- Carries the two front castors of a 62 kg indoor robot under its deck. Datum: the deck's underside, midway between the castors.
- Castors: swivel axes 140 mm to each side, wheels trailing 28 mm; top plates 62 mm square with holes for M6 on a 46 mm square, 70 mm below the deck.
- The deck has 6.6 mm holes 42 mm to each side, 54 ahead, and 108 to each side, 54 behind. It ends 63 ahead; there it is only 112 mm wide, less its rounded corners.
- Two props with M6 ends meet the part from below, 45 mm to each side and 24 ahead, 70 below the deck. They push up with 400 N each when the robot rocks forward.
- Worst castor load: 440 N upward on one.
- Room: a round cover about the robot's axis, 252 mm behind the datum. Its inside radius is 326 mm at the deck and 347 mm at castor level.
- Mopped floors; 150 a year.

The castors sit 70 mm below the deck and further out than the deck reaches, so the part has to be both a spacer and a cantilever. A hat section folded from 3 mm aluminium does both, and closes to a box against the deck.

Where the front foot ends, 84 mm inside the castor, the walls are at least 61 mm deep. With the wheel swung outward its load acts 28 mm further out, and the two walls alone see 440 x 112 / 3,720 = 13 MPa. Further out they taper to 16 mm at the tips. The crown is 80 mm wide and runs 32 mm past each swivel axis, just enough for the castor's plate.

The rear foot is 244 mm long. The front one is only 112 mm, because one as long as the rear would hit the round cover and overhang the deck.

The castors' nuts lie at the deck's edge and beyond it, where the hat is open above. With the round cover on, a spanner hardly gets to them there, so they are pressed into 8.7 mm holes, and a castor comes off from below with one key. The feet take the same pressed-in M6 nuts for the deck's screws. The props' screws go through plain 6.6 mm holes.

The part in build123d (millimetres):

```python
"""Front castor bridge, drawn upside down: z = 0 is the deck's underside, Z points down to the castors and -Y ahead."""

from itertools import pairwise
from build123d import *

CLEAR = {3: 3.4, 4: 4.5, 5: 5.5, 6: 6.6}                    # clearance holes, ISO 273
CHASSIS_Z = 20
CHASSIS_T = 4
DECK_T = 3
CLINCH = {4: (5.4, 7.9, 2), 6: (8.7, 11, 4)}                # self-clinching nuts: shank and hole, across, high
PILLAR_L = 146
CHASSIS_TOP = CHASSIS_Z + CHASSIS_T
DECK_Z = CHASSIS_TOP + PILLAR_L


def corners(x, y):
    return [(x, y), (-x, y), (-x, -y), (x, -y)]


def pair(x, y):
    return [(x, y), (-x, y)]


NOSE_STRUTS = pair(45, -276)
DECK_SIDE = [(130, 215), (205, 140), (205, 0)]
DECK_FRONT = [(0, 315), (56, 315), *DECK_SIDE]
FRONT_CASTOR = (140, -252)
CASTOR_H = 100
CASTOR_HOLES = corners(23, 23)
BRIDGE_HALF, BRIDGE_FOOT, BRIDGE_SCREW_Y, BRIDGE_SCREW_IN, BRIDGE_OVER, BRIDGE_END_H = 37, 63, 54, 14, 32, 16
BRIDGE_H, BRIDGE_FOOT_X, BRIDGE_NOSE_X = DECK_Z - CASTOR_H, 122, DECK_FRONT[1][0]      # half lengths of the feet; the foremost is short, to clear the round cover


def facing(y):
    """A plane across Y whose own x and y are the part's X and Z; it looks forward."""
    return Plane.XZ.offset(-y)


def beside(x):
    """A plane across X whose own x and y are the part's Y and Z."""
    return Plane.YZ.offset(x)


def folded(line, t, r=None):
    """The section of a sheet, t thick, along a middle line with square bends of inner radius r (t if left out)."""
    line, r = [Vector(*p) for p in line], r or t
    ways = [(b - a).normalized() for a, b in pairwise(line)]
    lefts = [Vector(-w.Y, w.X) * t / 2 for w in ways]
    shifts = [lefts[0], *(a + b for a, b in pairwise(lefts)), lefts[-1]]
    with BuildSketch() as sheet:
        Polygon(*[p - s for p, s in zip(line, shifts)], *[p + s for p, s in zip(line, shifts)][::-1], align=None)
        for p, shift, (a, b) in zip(line[1:], shifts[1:], pairwise(ways)):
            inward = shift * a.cross(b).Z
            fillet(sheet.vertices().sort_by_distance(p + inward)[0], r)
            fillet(sheet.vertices().sort_by_distance(p - inward)[0], r + t)
    return sheet.sketch


def hat(half, height, foot, t):
    """A hat section on y = 0: half and height inside, feet out to foot."""
    right = [(half + t / 2, height + t / 2), (half + t / 2, t / 2), (foot, t / 2)]
    return folded([(-x, y) for x, y in right[::-1]] + right, t)


def bridge_holes(front_foot_x):
    return pair(front_foot_x - BRIDGE_SCREW_IN, -BRIDGE_SCREW_Y) + pair(BRIDGE_FOOT_X - BRIDGE_SCREW_IN, BRIDGE_SCREW_Y)


castor = FRONT_CASTOR
front_foot_x = BRIDGE_NOSE_X
struts = NOSE_STRUTS

t, end = DECK_T, castor[0] + BRIDGE_OVER
with BuildPart() as bridge:
    extrude(beside(0) * hat(BRIDGE_HALF, BRIDGE_H - t, BRIDGE_FOOT, t), end, both=True)
    for way, foot_x in ((-1, front_foot_x), (1, BRIDGE_FOOT_X)):
        with BuildSketch(facing(0)):
            Polygon((foot_x, -t), (end, -t), (end, BRIDGE_H - BRIDGE_END_H), (foot_x, 3 * t), align=None)
            mirror(about=Plane.YZ)
        extrude(amount=BRIDGE_FOOT + t, dir=(0, way, 0), mode=Mode.SUBTRACT)
    with Locations(*bridge_holes(front_foot_x), *[(s * castor[0] + x, y) for s in (1, -1) for x, y in CASTOR_HOLES]):
        Hole(CLINCH[6][0] / 2, CASTOR_H)
    with Locations(*[(x, y - castor[1]) for x, y in struts]):
        Hole(CLEAR[6] / 2, CASTOR_H)

result = bridge.part
```
